- Job: the one pivot pin on which the two crossed arms of a 4 t forklift jack turn.
- Datum: the jack's middle plane. All sizes are the same on both sides.
- Outer arm: two plates bored 35.0 mm, each 16 mm thick at the bore, from 44 to 60 mm.
- Inner arm: two greased bronze bushes bored 35.0 mm, from 7 to 42 mm.
- Load: 104 kN across the axis at rated load, 116 kN when the overload valve opens, shared equally by the two sides.
- Motion: 83° of slow swing per lift.
- It must not creep endways, and a fitter must be able to take it out with hand tools.
- Wet, gritty floors. 1,500 a year.

Bending decides this pin. Each side carries 58 kN at worst, and from the middle of the plate to the middle of the bush is 27.5 mm, so the moment is 1.6 kNm. On 34.86 mm that gives 383 MPa. Structural steel S355 would yield, so the pin is 42CrMo4, quenched and tempered, with about 750 MPa of yield at this size.

The diameter leaves 0.14 mm of play in the 35 mm bores for grease. It is one plain cylinder, turned, ground and zinc plated, with 1 mm chamfers to enter the bushes.

It is 120 mm long, flush with the outer plates. Each end has an M12 hole, threaded 23 mm deep, for a screw and a large washer that overlaps the plate. That holds the pin endways without a head or a groove. The drillings stop about 31 mm from the middle, so the most bent part stays solid.

The part in FreeCAD (millimetres):

```python
"""Main axle."""

from math import radians, tan

import FreeCAD as App
import Part
from FreeCAD import Vector

PLATE = 12
FRAME_IN = 44
FRAME_OUT = FRAME_IN + PLATE
BOSS_T = 4
AXLE_D = 35
AXLE_HALF = FRAME_OUT + BOSS_T
AXLE_PLAY = 0.14
POINT = 140  # drill points


def cone(d):
    """Length of a drill's point."""
    return d / 2 / tan(radians(POINT / 2))


def drilling(mouth, d, depth, thread_d, thread_depth):
    """Threaded hole with a drill point, going down from z = mouth."""
    thread = Part.makeCylinder(thread_d / 2, thread_depth, Vector(0, 0, mouth - thread_depth))
    core = Part.makeCylinder(d / 2, depth, Vector(0, 0, mouth - depth))
    point = Part.makeCone(0, d / 2, cone(d), Vector(0, 0, mouth - depth - cone(d)))
    return thread.multiFuse([core, point])


def make_bar(d, length, chamfer=0.5):
    half = Part.makeCylinder(d / 2, length / 2)
    rim = [e for e in half.Edges if e.CenterOfMass.z > length / 2 - 0.01]
    half = half.makeChamfer(chamfer, rim)
    return half.fuse(half.mirror(Vector(0, 0, 0), Vector(0, 0, 1)))


hole = drilling(AXLE_HALF, 10.2, 27, 12, 23)

axle = (
    make_bar(AXLE_D - AXLE_PLAY, 2 * AXLE_HALF, 1)
    .cut(hole)
    .cut(hole.mirror(Vector(0, 0, 0), Vector(0, 0, 1)))
)

result = axle
Part.show(result)
```
